- Holds a metal detector's search coil out in front of a robot.
- Datum: its rear end, on the supports' top surface.
- Supports: two level surfaces at the same height, the front one ending 145 mm forward. M3 screws come up from below at 27, 47 and 125 mm forward. It must slide out forwards once they are undone.
- Coil: 170 mm square, about 60 g with its pads. Its middle belongs 322 mm forward and 34 mm below the datum, and a tilt of up to 15 degrees is allowed.
- A steel edge hangs 9 mm above the datum, 185 mm forward.
- No metal near the coil.
- Loads: the coil's weight, and a 10 N knock on it. Dry outdoor use, 5 a year.

Metal is out at the coil and the shape has one gentle bend, so I take a hard maple strip, steam it and bend it over a former. Five a year need nothing more.

The strip is 20 x 4 mm. It lies flat for 145 mm, bends down 13 degrees at 100 mm mean radius, then runs straight for 250 mm. That puts the coil's middle at its place and passes under the steel edge.

Beyond the front support the coil's middle is 177 mm out. A 10 N knock there gives 1770 N mm on a section of 53 mm³, 33 MPa, about a third of maple's bending strength. An upward knock on the coil's front edge is worse. It bends the boom at the front screw's hole, 280 mm behind that edge, where the 15.5 mm of wood left beside the hole has a section of only 41 mm³. That makes 2800 N mm and 68 MPa, about 60% of hard maple's 110 MPa, so the boom still holds. Under the coil's own weight it sags about 1 mm.

Threads in 4 mm of wood wouldn't last, so three 4.5 mm holes take headed brass inserts from above. The screws pull those heads down onto the wood. The underside stays smooth, so the boom slides out forwards. The nearest insert is over 100 mm behind the coil.

CAD program (FreeCAD, mm):

```python
"""Boom. Its origin lies under its rear end."""

import math
import FreeCAD as App
import Part
from FreeCAD import Vector

RIB_FOOT_Y = -140
BOOM_W, BOOM_T, BOOM_REAR, BOOM_LEVEL, BOOM_R, BOOM_DIP, BOOM_SLOPE = 20, 4, -15, 145, 100, 13, 250
BOOM_SCREW_Y = (-42, -62, RIB_FOOT_Y)
INSERT_HOLE = 4.5

dip = math.radians(BOOM_DIP)
bend_centre = Vector(-BOOM_W / 2, -BOOM_LEVEL, BOOM_T / 2 - BOOM_R)
slope = Vector(0, -math.cos(dip), -math.sin(dip)) * BOOM_SLOPE


def on_bend(radius, angle):
    """The point of the bend at a radius, an angle (in radians) past the level run."""
    return bend_centre + Vector(0, -radius * math.sin(angle), radius * math.cos(angle))


top_r, bottom_r = BOOM_R + BOOM_T / 2, BOOM_R - BOOM_T / 2
top_rear = Vector(-BOOM_W / 2, 0, BOOM_T)
bottom_rear = Vector(-BOOM_W / 2, 0, 0)
top_tip = on_bend(top_r, dip) + slope
bottom_tip = on_bend(bottom_r, dip) + slope

edge_view = Part.Wire([
    Part.LineSegment(top_rear, on_bend(top_r, 0)).toShape(),
    Part.Arc(on_bend(top_r, 0), on_bend(top_r, dip / 2), on_bend(top_r, dip)).toShape(),
    Part.LineSegment(on_bend(top_r, dip), top_tip).toShape(),
    Part.LineSegment(top_tip, bottom_tip).toShape(),
    Part.LineSegment(bottom_tip, on_bend(bottom_r, dip)).toShape(),
    Part.Arc(on_bend(bottom_r, dip), on_bend(bottom_r, dip / 2), on_bend(bottom_r, 0)).toShape(),
    Part.LineSegment(on_bend(bottom_r, 0), bottom_rear).toShape(),
    Part.LineSegment(bottom_rear, top_rear).toShape(),
])
boom = Part.Face(edge_view).extrude(Vector(BOOM_W, 0, 0))
for y in BOOM_SCREW_Y:
    boom = boom.cut(Part.makeCylinder(INSERT_HOLE / 2, BOOM_T + 2, Vector(0, y - BOOM_REAR, -1)))

result = boom
Part.show(result)
```
